- A rear guard swings on two arms, one beside each side panel. This part ends an arm's swing; each panel carries one for the raised and one for the lowered position.
- Datum: the arm's pivot axis and the inner face of the panel, a 4.76 mm steel plate.
- Arm: steel tube with a 1.9 mm wall, 31.75 mm wide and 38.1 mm high. Its middle runs 30.4 mm from the panel, and its centreline passes through the pivot. It points rearward, 54.4° above level when raised and 49.6° below when lowered.
- Contact: 120 mm along the arm, on its upper side when raised and its lower side when lowered.
- Room: a rail on the panel has its underside 151 mm above the pivot.
- Load: 200 N by hand at 1.02 m, plus about 30 N m from weight and gas springs. On one stop that is (204 + 30) / 0.12 = 1,950 N.
- Dry, dusty workshop; 600 a year.

The arm arrives at a different angle at each end of its swing. A round pin meets it squarely at both, so one part serves all four places and needs no turning into position. It is a slice of S235 round bar, sawn to length and welded to the panel by its end.

At 36.4 mm long it reaches 6 mm past the arm's middle. The push along the arm's centreline then lands on the pin and doesn't roll the arm off its end.

The pin itself is hardly loaded: 1,950 N at its tip gives 1,950 x 36.4 / 8,620 mm³ = 8 MPa. The 44.45 mm diameter is for the panel, which is only 4.76 mm thick and has to take the pin's tilting moment through the weld. A wide ring of weld spreads it.

The rail limits the diameter. The upper pin ends 7 mm below it, enough to weld; a 50.8 mm bar would leave 2 mm.

The part in build123d (millimetres):

```python
"""Guard stop."""

from build123d import *

SKIM = 1  # milled off rolled faces that seat
HALF, SIDE_T = 1385, 25.4 - SKIM  # to a side frame's inner face, and its thickness
OUTER = HALF + SIDE_T  # from the machine's middle to the panel's inner face, which lies against the side frame
GUARD_X = 1379  # from the machine's middle to the arm's middle
GUARD_STOP_D = 44.45
STANDING = (Align.CENTER, Align.CENTER, Align.MIN)


def rod(d, z0, z1, at=Location(), mode=Mode.ADD):
    """A cylinder from z0 to z1 along the z axis of one place or several."""
    with Locations(*[p * Pos(0, 0, z0) for p in (at if isinstance(at, list) else [at])]):
        Cylinder(d / 2, z1 - z0, align=STANDING, mode=mode)


with BuildPart() as part:
    rod(GUARD_STOP_D, 0, OUTER - GUARD_X + 6)

result = part.part
```
